Two batteries, 1.75 kg together and 66 mm thick, must sit without rattling in the plastic pack of a walking exoskeleton, held between one of these on the pack's floor and one under its lid. The pack is 75 mm deep inside. Take x from the pack's middle and y from the batteries' lower edge: the batteries cover x −109.5 to 25.5 and x 43 to 79, both from y 0 to 74. A screw boss up to 13.4 mm across stands between them at x 34, y 73. The flat of the wall ends at y 78, other bosses reach up to y −8.3, and at the sides there is room from x −118.3 to 118.3. A foam tray 20 mm thick frames the batteries and keeps them from sliding down, toward −y. It is glued onto the floor's cushion and covers x −118 to 88 and y −7 to 83. The cushions themselves are glued to floor and lid. The pack is shaken at every step. 240 are needed a year.

The depth left over is 75 − 66 = 9 mm, or 4.5 mm on each side of the batteries. A 6 mm foam sheet is squeezed there by a quarter, which holds the batteries and takes up differences in their sleeves.

One rectangle, 206 × 84 mm, covers both batteries. It overlaps them by 7 mm below, 3 mm above and 8 to 9 mm at the ends. The upper edge stops at y 77, just short of the round where the wall begins, so the foam lies flat.

The boss passes through a 15 mm hole. Its centre is only 4 mm from the upper edge, so the hole opens into a notch, which does no harm in foam. The corners are rounded by 6 mm.

The same piece serves floor and lid, so one cutting outline is enough. It is cut straight from sheet and needs no other work.

CAD program (build123d, mm):

```python
"""Battery cushion. x runs from the pack's middle; the batteries' lower edge, y 0 in the brief, lies at y 224 here."""

import math
from build123d import *

PACK_SCREWS = [(-70, 68), (70, 68), (-125, 205), (125, 160), (-125, 297), (34, 297), (125, 297)]
TRAY = (-118, 88, 217, 307)
TRAY_HOLE = 15
CUSHION_T = 6
CUT = Mode.SUBTRACT


def legs(corners):
    """A path through corners (x, y, radius), as straights and arcs: (x, y, heading, length, curvature)."""
    out, here = [], corners[0][:2]
    for a, b, c in zip(corners, corners[1:], [*corners[2:], None]):
        heading = math.atan2(b[1] - a[1], b[0] - a[0])
        bend = math.remainder(math.atan2(c[1] - b[1], c[0] - b[0]) - heading, math.tau) if c and len(b) > 2 else 0
        back = b[2] * math.tan(abs(bend) / 2) if bend else 0
        start = (b[0] - back * math.cos(heading), b[1] - back * math.sin(heading))
        if math.dist(here, start) > 1e-6:
            out.append((*here, heading, math.dist(here, start), 0))
        here = start
        if back:
            out.append((*start, heading, abs(bend) * b[2], math.copysign(1 / b[2], bend)))
            here = (b[0] + back * math.cos(heading + bend), b[1] + back * math.sin(heading + bend))
    return out


def along(path, s, left=0):
    """The place and heading at the distance s along a path, so far to its left."""
    for k, (x, y, heading, run, curve) in enumerate(path):
        if s <= run or k == len(path) - 1:
            break
        s -= run
    to = heading + curve * s
    if curve:
        x, y = x + (math.sin(to) - math.sin(heading)) / curve, y - (math.cos(to) - math.cos(heading)) / curve
    else:
        x, y = x + s * math.cos(to), y + s * math.sin(to)
    return x - left * math.sin(to), y + left * math.cos(to), to


def path_edges(path, left=0):
    points = [[along([leg], f * leg[3], left)[:2] for f in (0, 0.5, 1)] for leg in path]
    return [Edge.make_three_point_arc(*p) if leg[4] else Edge.make_line(p[0], p[2]) for leg, p in zip(path, points)]


def outline(corners):
    """A face inside corners (x, y) or (x, y, radius)."""
    path = legs([corners[-1][:2], *corners, corners[0], corners[1][:2]])
    first = 2 if len(corners[0]) > 2 and corners[0][2] else 1
    return Face(Wire(path_edges(path[first:-1])))


def slab(x0, x1, y0, y1, r=0):
    return outline([(x0, y0, r), (x1, y0, r), (x1, y1, r), (x0, y1, r)])


def prism(sketch, z0, z1, mode=Mode.ADD, plane=Plane.XY):
    """Extrudes a sketch between two heights over a plane, into the part that is being built."""
    extrude(plane.offset(z0).location * sketch, amount=z1 - z0, dir=plane.z_dir, mode=mode)


def holes(points, d, z0, z1, plane=Plane.XY, mode=CUT):
    with Locations(*[plane.location * Pos(x, y, (z0 + z1) / 2) for x, y in points]):
        Cylinder(d / 2, abs(z1 - z0), mode=mode)


def plate(sketch, thickness, *drilled):
    with BuildPart() as piece:
        prism(sketch, 0, thickness)
        for points, d in drilled:
            holes(points, d, 0, thickness)
    return piece.part


result = plate(slab(*TRAY[:3], TRAY[3] - 6, 6), CUSHION_T, (PACK_SCREWS[-2:-1], TRAY_HOLE))
```
